- Joins a robot's forearm to its elbow joint and holds four motors.
- Datum: elbow axis along y; x forward, z up.
- Elbow reducer: face y = 118, pilot 290, 24 M12 on 317. Its motor: face y = 10, pilot 114.3, four M12 on 200.
- Forearm: along x at z = 225; face x = 190, pilot 190, 12 M12 on 240, one 10 mm dowel.
- Three motors behind, faces x = −24, shafts 90 mm from the forearm's axis at 30°, 132° and 228° from y toward z; pilot 110, four M8 on 145.
- On that axis: gears 124 across from x = 12 to 82, in grease, and a 42 × 12 bearing ending at x = 9.
- Stop peg: 40 mm, 79 deep, at x = 198, z = −28, from y = 118.
- Guard: M8 at x = 105, (y, z) = (−162, 150), (−162, 320), (−28, −114).
- Torque 5.4 kN m held, 12.2 peak; peg 61 kN.
- Gear centres within 0.06 mm.
- 200 yearly.

Motors, gears and forearm share one set of centres, so one casting holds all their seats and they are bored from common datums. A welded box would have more joints to seal against grease. At 200 a year a pattern pays.

Ductile iron suits the 61 kN at the stop peg and the many M12 threads, which are 25 to 28 mm deep.

Three cores form the inside: the gear room, the barrel for the reducer, and the socket for the peg. The gear room's largest opening is the forearm's neck, 182 mm as cast and 190 at its seat, so the 124 mm gears enter together with their shafts. The body is widest at y = 0 and tapers both ways, so the pattern parts there.

The wall behind the gears is 24 mm thick. The motors' M8 holes are 18 mm deep, and ten of the twelve stay blind, so no grease leaks along them. The other two, one each for the motors at 132° and 228°, lie 18 mm from the forearm's axis, behind the bearing's seat. Its floor is at x = −6, which leaves 18 mm of wall and none beyond the holes: as drawn they open into the seat, and grease can leak out along their threads. The screws in these two must be set in thread sealant, and the assembly drawing must say so before the part is made. Each motor seat has a recess for an O-ring. The casting is machined in four set-ups, and a slanting grease hole is drilled in a jig.

The part in build123d (millimetres):

```python
"""Elbow housing."""

import math
from collections import namedtuple
from functools import cache
from build123d import *

ELBOW_RISE = 225
ZERO_HOLE_D = 6
ZERO_HOLE_L = 8
DOWEL_D = 10
STOPPER_D = 40
STOPPER_L = 130
J3_STOP_R = 200
J3_STOP_ANGLE = -8
J3_STOPPER_OUT = 51
J3_FACE, J3_MOTOR_Y, CASE_REAR, NECK_X, NECK_D, NECK_BORE, TAIL_SEAT = 118, 10, -24, 190, 265, 190, 9
GUARD_X = 105
WRIST_MODULE = 2
WRIST_TEETH = (60, 30)
WRIST_DRIVES = {"J4": (30, 64), "J5": (132, 38), "J6": (228, 12)}  # motor's angle round the forearm, x of its gears
FLOAT = 1.5
Motor = namedtuple("Motor", "square length pilot circle screw shaft shaft_l rotor cap cap_h")
MAIN_MOTOR = Motor(174, 205, 114.3, 200, 12, 35, 79, 108, 168, 48)
ARM_MOTOR = MAIN_MOTOR._replace(length=230, cap_h=40)
WRIST_MOTOR = Motor(130, 175, 110, 145, 8, 24, 58, 72, 90, 42)
Reducer = namedtuple("Reducer", "d flange pilot back front hub face input circle count screw hub_circle hub_count hub_screw ratio")
REDUCERS = {  # z = 0 is the case's mounting face
    "J1": Reducer(370, 92, 310, 10, 0, 290, 100, 160, 340, 16, 12, 230, 12, 16, -37.5),
    "J2": Reducer(370, 20, 310, 55, 50, 270, 80, 56, 344, 24, 12, 230, 18, 16, 210),
    "J3": Reducer(340, 32, 290, 70, 0, 250, 42, 56, 317, 24, 12, 190, 18, 16, 192.75),
    "J4": Reducer(220, 48, 170, 15, 0, 160, 50, 72, 196, 12, 10, 138, 12, 10, -59),
    "J5": Reducer(214, 10, 170, 20, 26, 146, 34, 52, 194, 16, 8, 116, 12, 10, -61),
    "J6": Reducer(182, 38, 140, 4, 8, 124, 48, 30, 162, 12, 8, 102, 12, 8, 41),
}
BEARINGS = {"6004": (20, 42, 12), "6007": (35, 62, 14), "6012": (60, 95, 18), "6806": (30, 42, 7), "6809": (45, 58, 7),
            "6812": (60, 78, 10), "7203": (17, 40, 12)}
GROOVES = {2: (2.7, 1.5), 3: (4, 2.3)}  # of an O-ring, by cord: wide, deep
UP = (Align.CENTER, Align.CENTER, Align.MIN)
DOWN = (Align.CENTER, Align.CENTER, Align.MAX)
CENTRE = [(0, 0)]
DRAFT = 1.5
LEAD_IN = 0.5
PRESS = 0.03


def frame(origin, z_dir, x_dir):
    return Location(Plane(origin, x_dir=x_dir, z_dir=z_dir))


def facing_x(x, y=0, z=0, way=1):
    return frame((x, y, z), (way, 0, 0), (0, way, 0))


def facing_y(y, x=0, z=0, way=1):
    return frame((x, y, z), (0, way, 0), (1, 0, 0))


def polar(radius, angle):
    return radius * math.cos(math.radians(angle)), radius * math.sin(math.radians(angle))


def ring(circle, count):
    return [polar(circle / 2, (k + 0.5) * 360 / count) for k in range(count)]


def oblong(x0, x1, y0, y1, r=0):
    return [(x0, y0, r), (x1, y0, r), (x1, y1, r), (x0, y1, r)]


def outline(points, edge=0):
    """A sketch through (x, y) or (x, y, corner radius); edge breaks the square outside corners off the y axis."""
    flat = [Vector(p[0], p[1]) for p in points]
    sense = sum(a.cross(b).Z for a, b in zip(flat, flat[1:] + flat[:1]))
    with BuildSketch(mode=Mode.PRIVATE) as sketch:
        Polygon(*(flat if sense > 0 else flat[::-1]), align=None)
        for k, point in enumerate(points):
            before, after = flat[k] - flat[k - 1], flat[(k + 1) % len(flat)] - flat[k]
            if len(point) > 2 and point[2]:
                fillet(sketch.vertices().sort_by_distance(flat[k])[0], point[2])
            elif edge and point[0] and abs(before.dot(after)) < 1e-6 and before.cross(after).Z * sense > 0:
                chamfer(sketch.vertices().sort_by_distance(flat[k])[0], edge)
    return sketch.sketch


def turned(profile, at=Location(), edge=0, mode=Mode.ADD):
    """Revolves (radius, z) points about the z axis of a frame."""
    revolve(at * Location(Plane.XZ) * outline(profile, edge), Axis.Z.located(at), mode=mode)


def raised(points, height, at=Location(), taper=0, mode=Mode.ADD):
    """Extrudes an outline along the z axis of a frame."""
    extrude(at * outline(points), height, dir=Plane(at).z_dir, taper=taper, mode=mode)


def lofted(*sections, mode=Mode.ADD):
    """A ruled loft through (frame, outline) sections."""
    loft([at * outline(points) for at, points in sections], ruled=True, mode=mode)


def side_view(y):
    """The frame in which an outline is given as (x, z)."""
    return facing_y(y, way=-1)


def drawn(points, y0, y1, taper=DRAFT):
    """An (x, z) outline drawn from y0 to y1, with draft."""
    way = 1 if y1 > y0 else -1
    raised([(p[0], -way * p[1], *p[2:]) for p in points], abs(y1 - y0), facing_y(y0, way=way), taper)


Cut = namedtuple("Cut", "kind at points size depth cored fine pointed", defaults=(0, False, False))
Cut.__doc__ = """A machined feature at points of a frame whose z axis looks out of the piece. A drill, tap, ream, sink (flat
floor), bore (a fit), groove, keyseat or window goes depth below the frame; a face or spigot clears depth above it. size is a diameter or
(length, width); cored is the diameter that is open already, that a spigot keeps, that a countersink has, or that rounds a face's corners;
a pointed hole ends in its drill's cone."""


def machine(cuts):
    """Takes the machined features off the part that is being built."""
    for cut in cuts:
        places = [cut.at * Pos(x, y) for x, y in cut.points]
        if cut.kind in ("bore", "ream"):
            r = cut.size / 2
            tip, above = (0.6 * r, 1) if cut.pointed else (0, 0)
            for at in places:
                turned([(0, -cut.depth - tip), (r, -cut.depth), (r, -LEAD_IN), (r + LEAD_IN + above, above), (0, above)], at, mode=Mode.SUBTRACT)
        elif cut.pointed:
            r = cut.size / 2
            for at in places:
                turned([(0, -cut.depth - 0.6 * r), (r, -cut.depth), (r, 0), (0, 0)], at, mode=Mode.SUBTRACT)
        elif cut.kind == "countersunk":
            r, head = cut.size / 2, cut.cored / 2
            for at in places:
                turned([(0, -cut.depth), (r, -cut.depth), (r, r - head), (head, 0), (0, 0)], at, mode=Mode.SUBTRACT)
        elif cut.kind in ("spigot", "back face"):
            turned(oblong(cut.cored / 2, cut.size / 2, 0, cut.depth if cut.kind == "spigot" else -cut.depth), places[0], mode=Mode.SUBTRACT)
        elif cut.kind == "keyseat":
            with BuildSketch(mode=Mode.PRIVATE) as slot:
                SlotOverall(*cut.size)
            for at in places:
                extrude(at * slot.sketch, -cut.depth, mode=Mode.SUBTRACT)
        elif isinstance(cut.size, tuple):
            (a, b), (corner, floor) = (v / 2 for v in cut.size), (11, -cut.depth) if cut.kind == "window" else (cut.cored / 2, 0)
            raised(oblong(-a, a, -b, b, corner), cut.depth, places[0] * Pos(Z=floor), mode=Mode.SUBTRACT)
        else:
            with Locations(*places):
                Cylinder(cut.size / 2, cut.depth, align=UP if cut.kind == "face" else DOWN, mode=Mode.SUBTRACT)


def fine_tap(at, points, d, depth):
    return Cut("tap", at, points, d, depth, fine=True)


def zero_hole(axis, radius, angle):
    """One of two radial holes, on either side of a joint, that a two-pin gauge enters only at the joint's zero."""
    return Cut("ream", axis * Rot(Z=angle) * facing_x(radius), CENTRE, ZERO_HOLE_D, ZERO_HOLE_L, pointed=True)


CORD = 3  # of the O-ring round a pilot


def sealed_bore(at, d, depth, cored):
    """The bore for a pilot, with the recess for its O-ring."""
    wide, deep = GROOVES[CORD]
    return [Cut("bore", at, CENTRE, d, depth, cored), Cut("sink", at, CENTRE, d + 2 * wide, deep, d - 1)]


def motor_seat(motor, at, depth, cored=0):
    return [*sealed_bore(at, motor.pilot, depth, cored), Cut("tap", at, ring(motor.circle, 4), motor.screw, 25 if motor.screw == 12 else 18)]


def case_holes(axis):
    return ring(REDUCERS[axis].circle, REDUCERS[axis].count)


FOREARM_AXIS, NECK_SEAT = facing_x(0, z=ELBOW_RISE), facing_x(NECK_X, z=ELBOW_RISE)
NECK_HOLES, GUARD_HOLES = ring(240, 12), [(-162, 150), (-162, 320), (-28, -114)]
NECK_DOWEL = (120, 0)
J3_MOTOR_SEAT, ELBOW_NIPPLE = facing_y(J3_MOTOR_Y, way=-1), facing_x(108, 112, 322)
ELBOW_OUTLET = facing_y(147, 50, 206)
J3_NIPPLE = facing_y(40) * Rot(Z=135) * facing_x(176.5)  # grease enters on the motor's side, crosses the reducer and leaves by the arm's hub
J3_STOP_SEAT = facing_y(J3_FACE, *polar(J3_STOP_R, J3_STOP_ANGLE))
WRIST_MOTORS_AT = {axis: polar(WRIST_MODULE * sum(WRIST_TEETH) / 2, angle) for axis, (angle, _) in WRIST_DRIVES.items()}
WRIST_MOTOR_SEATS = [facing_x(CASE_REAR, y, ELBOW_RISE + z, -1) for y, z in WRIST_MOTORS_AT.values()]
ELBOW_JIG_HOLES = [zero_hole(facing_y(J3_FACE - 18), 173, 180), Cut("drill", J3_NIPPLE, CENTRE, 6, 40), fine_tap(J3_NIPPLE, CENTRE, 10, 14)]
ELBOW_CUTS = [
    Cut("face", facing_y(J3_FACE), CENTRE, REDUCERS["J3"].d + 7, 34, 284),
    Cut("bore", facing_y(J3_FACE), CENTRE, REDUCERS["J3"].pilot, 72, 280),
    Cut("tap", facing_y(J3_FACE), case_holes("J3"), 12, 28),
    Cut("face", J3_STOP_SEAT, CENTRE, 130, 6),
    Cut("bore", J3_STOP_SEAT, CENTRE, STOPPER_D - PRESS, STOPPER_L - J3_STOPPER_OUT),
    Cut("face", J3_MOTOR_SEAT, CENTRE, (250, 180), 4),
    *motor_seat(ARM_MOTOR, J3_MOTOR_SEAT, 10, 104),
    Cut("face", NECK_SEAT, CENTRE, NECK_D + 10, 8, NECK_BORE - 10),
    *sealed_bore(NECK_SEAT, NECK_BORE, 10, NECK_BORE - 10),
    Cut("ream", NECK_SEAT, [NECK_DOWEL], DOWEL_D - PRESS, 30),
    Cut("tap", NECK_SEAT, NECK_HOLES, 12, 26),
    Cut("bore", FOREARM_AXIS * Pos(Z=TAIL_SEAT), CENTRE, BEARINGS["6004"][1], BEARINGS["6004"][2] + 2 * FLOAT),
    Cut("face", facing_x(GUARD_X, -175, 235), CENTRE, (70, 280), 6),
    Cut("face", facing_x(GUARD_X, -43, -114), CENTRE, (70, 106), 6),
    Cut("tap", facing_x(GUARD_X), GUARD_HOLES, 8, 18),
    Cut("sink", ELBOW_NIPPLE * Pos(Z=8), CENTRE, 22, 8),
    fine_tap(ELBOW_NIPPLE, CENTRE, 10, 20),
    fine_tap(ELBOW_OUTLET, CENTRE, 12, 20),
    Cut("face", facing_x(CASE_REAR, z=285, way=-1), CENTRE, (370, 214), 10),
    Cut("face", facing_x(CASE_REAR, -80, 150, -1), CENTRE, (184, 122), 10, 63),
    *(cut for at in WRIST_MOTOR_SEATS for cut in motor_seat(WRIST_MOTOR, at, 1 - CASE_REAR)),
]


@cache
def elbow_body():
    with BuildPart() as elbow:
        lofted(*((side_view(y), oblong(CASE_REAR - 9 + lean, 117 - lean, 92 + lean, top, 10))
                 for y, lean, top in ((-138, 4, 350), (-120, 3.5, 364), (0, 0, 368), (112, 3, 364), (147, 4, 335))))
        turned([(0, 90), (NECK_D / 2, 90), (NECK_D / 2, NECK_X + 3), (0, NECK_X + 8)], FOREARM_AXIS)
        turned([(0, 12), (177, 16, 10), (172, J3_FACE + 4), (0, J3_FACE + 4)], facing_y(0))
        raised([(-52, -50), (38, -36, 30), (38, 36, 30), (-52, 50)], 94, J3_STOP_SEAT * Rot(Z=-J3_STOP_ANGLE) * Pos(Z=-90), DRAFT)
        drawn(oblong(-88, 88, -88, 88, 14), 18, J3_MOTOR_Y - 4)
        drawn(oblong(78, GUARD_X + 5, 128, 342, 6), -130, -182)
        drawn(oblong(78, GUARD_X + 5, -134, -94, 6), 20, -48)
    return elbow.part


@cache
def elbow_rooms():
    with BuildPart() as gears:
        raised([(-122, 108, 10), (14, 108, 10), (26, 161, 10), (133, 187, 10), (133, 322, 10), (104, 349, 10), (-122, 349, 20)], 100, facing_x(0))
        turned([(0, 0), (34, 0), (30, TAIL_SEAT), (0, TAIL_SEAT)], FOREARM_AXIS, mode=Mode.SUBTRACT)
        turned(oblong(0, NECK_BORE / 2 - 4, 88, NECK_X + 10), FOREARM_AXIS)
    with BuildPart() as barrel:
        turned([(0, J3_MOTOR_Y - 5), (52, J3_MOTOR_Y - 5), (53, 26, 4), (90, 42, 4), (110, 42, 3), (118, 33, 3), (141, 33, 4), (143, 150), (0, 150)], facing_y(0))
    with BuildPart() as socket:
        turned(oblong(0, STOPPER_D / 2 - 3, J3_STOPPER_OUT - STOPPER_L + 3, 5), J3_STOP_SEAT)
    return gears.part, barrel.part, socket.part


body = elbow_body()
rooms = elbow_rooms()
cuts = ELBOW_CUTS + ELBOW_JIG_HOLES

with BuildPart() as piece:
    add(body)
    for room in rooms:
        add(room, mode=Mode.SUBTRACT)
    machine(cuts)

result = piece.part
```
